Two of these go in each gas purifier, 4,000 a year. The part carries gas through a flat end cap to a sealing gland. Datum is the cap's outer face. Inward, the cap is 7 mm thick with a 16 mm hole on the axis, opening into a wider well on the gas side. Outward, the gland's square weld end, 12.7 mm outside and 10.2 mm bore, starts at 18 mm. A loose nut runs over the joint. Its back bore is 15.5 mm, its back end is 26 mm across, and its back face rests at 27.8 mm in use. Fitters must be able to slide the nut back at least 15 mm, but it should stop short of the cap. Pressure is 10 bar, so the cap hole sees a thrust of about 200 N. The gas is ultra-clean, so no crevice may open towards it.

A 15.96 mm spigot fills the cap's hole and ends flush with its gas side, 7 mm in. It can be welded there from inside, which leaves the rest of the fit outside the gas. A weld 2 mm deep has about 100 mm² in shear, so the 200 N thrust is only 2 MPa.

On the outer face a 23 mm foot sets the depth. Above it come a 21 mm groove, 1.5 mm wide, and a 26 mm collar whose top is at 6.5 mm. The collar stops the nut after 21.3 mm of travel, and matches its back end in diameter.

From there a plain 12.7 mm tube runs to 18 mm. Its 10.2 mm bore gives the same 1.25 mm wall as the gland, and its end stays square for a butt weld. The stub is turned from 316L bar and electropolished.

The part in build123d (millimetres):

```python
"""Port stub."""

from build123d import *

EDGE = 0.3
CAP_WEB = 7
CAP_HOLE = 16
BORE = 10.2
FOOT_D, FOOT_H = 23, 2
GROOVE_D, GROOVE_W = 21, 1.5
COLLAR_D, COLLAR_TOP = 26, 6.5
TUBE_D = 12.7  # weld end 12.7
STUB_TOP = 18  # butt weld to the gland; the orbital head grips this tube and the gland's neck beyond the weld
STUB_SPIGOT_D = CAP_HOLE - 0.04  # welded at its end, on the gas side, so the fit lies outside the gas
ON_BASE = (Align.CENTER, Align.CENTER, Align.MIN)


def rim(part, d, z):
    """The round edge of diameter d at height z."""
    circles = part.edges().filter_by(GeomType.CIRCLE)
    return [e for e in circles if abs(2 * e.radius - d) < 0.01 and abs(e.arc_center.Z - z) < 0.01]


collar_z = FOOT_H + GROOVE_W
with BuildPart() as stub:
    for d, z0, z1 in [(STUB_SPIGOT_D, -CAP_WEB, 0), (FOOT_D, 0, FOOT_H), (GROOVE_D, FOOT_H, collar_z),
                      (COLLAR_D, collar_z, COLLAR_TOP), (TUBE_D, COLLAR_TOP, STUB_TOP)]:
        with Locations((0, 0, z0)):
            Cylinder(d / 2, z1 - z0, align=ON_BASE)
    Hole(BORE / 2)
    chamfer(rim(stub, COLLAR_D, COLLAR_TOP) + rim(stub, COLLAR_D, collar_z) + rim(stub, FOOT_D, 0), EDGE)

result = stub.part
```
